Along each flank of an inspection robot runs a guard rail. Short pieces at its ends lead back to the posts that carry it. This brief covers that short piece, 160 a year.

The datum is the point where its centreline meets that of the rail.
- The rail is a 30 mm square steel tube, level, and its end is cut at 22.5° for a 45° corner.
- The post is an upright 30 mm square steel tube, 226 mm long and hung from its top. It is turned to face the datum, and its near face is 63 mm away.
- The rail takes sideways knocks from a 230 kg robot moving at 0.3 m/s, about 10 J.
- It lives outdoors, and hands and legs brush past it.
- The same piece should fit both ends of both rails.

A square tube that matches its neighbours gives flush corners and simple welds, so this is 30 × 30 × 2 mm tube in S235, cut on a saw. One end is mitred at 22.5° to meet the rail's own mitre. The other is square and butts on the post. The centreline length is 63 mm. Turned over, the same piece serves the opposite end, so there is no left or right version.

The wall is ample. With its rounded corners the tube's section modulus is about 1,870 mm³, so it yields at 235 × 1,870 = 440 N m. A sideways push at the corner has a lever of only 45 mm on this piece but over 200 mm on the post. In a hard knock the post gives first.

The edges are broken in a tumbler before welding, and paint keeps off the rust.

The part in OpenSCAD (millimetres):

```openscad
// Rail return.

$fn = 96;

RAIL = 30;
RAIL_WALL = 2;
RAIL_RETURN = 63;

module rounded_square(size, radius) {
    offset(r = radius)
        square(size - 2 * radius, center = true);
}

// Square tube along x.
module rail_tube(low, high, mitres = [0, 0]) {
    a = RAIL * tan(mitres[0]);
    b = RAIL * tan(mitres[1]);

    intersection() {
        translate([low - RAIL, 0, 0])
            rotate([90, 0, 90])
                linear_extrude(height = high - low + 2 * RAIL)
                    difference() {
                        rounded_square(RAIL, 3);
                        rounded_square(RAIL - 2 * RAIL_WALL, 1);
                    }

        translate([0, 0, -RAIL])
            linear_extrude(height = 2 * RAIL)
                polygon([
                    [low - a, -RAIL],
                    [high - b, -RAIL],
                    [high + b, RAIL],
                    [low + a, RAIL]
                ]);
    }
}

rail_tube(0, RAIL_RETURN, [-22.5, 0]);
```
